The upper bearing of an upright ball screw hangs on this block, and with it a 15 kg microscope head. The block sits inside a hollow column.

Measure from the screw's axis at the plane where the bearing unit's flange rests; y back, z up.

- Bearing unit FK10: flange 42 mm square above that plane, pilot 34 mm in diameter and 17 long below it, four M4 on a 42 mm circle at 45°.
- Column's front wall: flat, at y -42. M5 threads at x ±28 and 5 mm dowels at x ±16, all at z 13.
- Rubber bumper for the upper end of travel: M4 stud 8 mm long, pointing up, at y -31; its seat is at z -17.
- Room: x ±40, y up to 52, z up to 59.

The screw's rated thrust is 565 N, mainly downward. Twelve blocks a year are enough.

The load acts 42 mm from the wall, so the block is an angle: a shelf for the bearing and an upright against the wall. I mill it from a block of 6061-T6, with no joint between the two, and anodise it.

The shelf is 17 mm thick. It is as thick as the pilot is long and puts the bumper's seat at the right height. The bumper's thread is 10 mm deep and runs up under the upright, where there is most metal.

The upright is 20 mm thick, which leaves 1 mm in front of the bearing's flange. It stands 26 mm above the seat, so the M5 screws are 30 mm above the block's lower edge. The thrust tilts the block with 565 x 0.042 = 23.7 N m, and the two screws together hold that with 790 N.

A width of 70 mm leaves 5 mm on each side in the column. The two dowels enter 5.02 mm holes and fix the bearing's place.

The part in FreeCAD (millimetres):

```python
"""Z support block. The brief's datum lies at x 0, y 191, z 1409 here; the axes point the same ways."""

import math

import FreeCAD as App
import Part
from FreeCAD import Vector

UP = Vector(0, 0, 1)
DOWN = Vector(0, 0, -1)
BACK = Vector(0, 1, 0)


def about(half, middle=0):
    return (middle - half, middle + half)


def row(first, pitch, count):
    return tuple(first + k * pitch for k in range(count))


def grid(xs, ys, zs):
    """Every point with one of these x, y and z."""
    xs, ys, zs = (v if isinstance(v, tuple) else (v,) for v in (xs, ys, zs))
    return [Vector(x, y, z) for x in xs for y in ys for z in zs]


def circle(d, count, z, start=0, x=0, y=0):
    return [Vector(x + d / 2 * math.cos(a), y + d / 2 * math.sin(a), z) for a in map(math.radians, row(start, 360 / count, count))]


QUARTER, QUARTER_PITCH = 6.35, 1.27  # 1/4-20 UNC
PITCH = {2: 0.4, 3: 0.5, 4: 0.7, 5: 0.8, 6: 1, 8: 1.25, 12: 1.75, QUARTER: QUARTER_PITCH}
CLEAR = {3: 3.4, 4: 4.5, 5: 5.5, 6: 6.6, QUARTER: 7, 8: 9}
TAP_DRILL, POINT = {3: 2.5, 4: 3.3, 5: 4.2, 6: 5, 8: 6.8, 12: 10.2}, math.tan(math.radians(31)) / 2  # a drill's point, in diameters
DOWEL_FREE = 5.02
LEAD_IN = 0.8
SUPPORT_SEAT = 19
SMALL_PILOT = 34
SMALL_CIRCLE = 42
Z_RANGE = (-55, 97)  # the head's travel, down and up
COLUMN_FRONT = 137
COLUMN_WALL = COLUMN_FRONT + 12
Z_SCREW_Y = 191
Z_SHOULDER = 1390
Z_SCREW_L = 220
Z_SHELF = Z_SHOULDER + 2
Z_BUMPER_L = 7
Z_BUMPER_Y = 160
Z_ARM_H = 30
Z_ARM_LOW = Z_SHELF - Z_BUMPER_L - Z_RANGE[1] - Z_ARM_H
Z_BLOCK_TOP, Z_STOP = Z_SHOULDER - Z_SCREW_L, Z_ARM_LOW + Z_RANGE[0] - Z_BUMPER_L
Z_SEAT = Z_SHOULDER + SUPPORT_SEAT
Z_BLOCK_SCREWS, Z_BLOCK_DOWELS, Z_BLOCK_ROWS = about(28), about(16), (Z_BLOCK_TOP + 13, Z_SEAT + 13)
Z_BLOCK_STEP = 20


def holes(shape, d, depth, places, way=DOWN):
    for p in places:
        shape = shape.cut(Part.makeCylinder(d / 2, depth, p, way))
    return shape


def cones(shape, mouth, tip, depth, places, way):
    for p in places:
        shape = shape.cut(Part.makeCone(mouth / 2, tip / 2, depth, p, way))
    return shape


def drillings(shape, d, depth, places, way=DOWN):
    """Blind holes that end in the drill's point."""
    shape = holes(shape, d, depth, places, way)
    return cones(shape, d, 0, POINT * d, [p + way * depth for p in places], way)


def taps(shape, size, depth, places, way=DOWN, past=3):
    """Blind tapped holes, drilled `past` pitches deeper than their thread."""
    shape = drillings(shape, TAP_DRILL[size], depth + past * PITCH[size], places, way)
    return holes(shape, size, depth, places, way)


def seats(shape, d, depth, places, way=DOWN):
    """Bores with a lead-in."""
    shape = holes(shape, d, depth, places, way)
    return cones(shape, d + 2 * LEAD_IN, d, LEAD_IN, places, way)


def z_angle(low, top, row_z):
    """An angle that is screwed and dowelled to the column's front wall."""
    step, back, crest = COLUMN_WALL + Z_BLOCK_STEP, Z_SCREW_Y + 26, top + Z_STOP - Z_BLOCK_TOP
    outline = [(COLUMN_WALL, low), (back, low), (back, top), (step, top), (step, crest), (COLUMN_WALL, crest)]
    points = [Vector(-35, y, z) for y, z in outline]
    angle = Part.Face(Part.makePolygon(points + points[:1])).extrude(Vector(70, 0, 0))
    angle = holes(angle, CLEAR[5], Z_BLOCK_STEP, grid(Z_BLOCK_SCREWS, COLUMN_WALL, row_z), BACK)
    return holes(angle, DOWEL_FREE, Z_BLOCK_STEP, grid(Z_BLOCK_DOWELS, COLUMN_WALL, row_z), BACK)


def make_z_support_block():  # carries the fixed bearing, and with it the head's weight
    housing = z_angle(Z_SHELF, Z_SEAT, Z_BLOCK_ROWS[1])
    housing = seats(housing, SMALL_PILOT, Z_SEAT - Z_SHELF, grid(0, Z_SCREW_Y, Z_SEAT))
    housing = holes(housing, 4, Z_SEAT - Z_SHELF, circle(SMALL_CIRCLE, 4, Z_SEAT, 45, y=Z_SCREW_Y))
    housing = taps(housing, 4, 10, grid(0, Z_BUMPER_Y, Z_SHELF), UP)
    return housing.removeSplitter()


result = make_z_support_block()
Part.show(result)
```
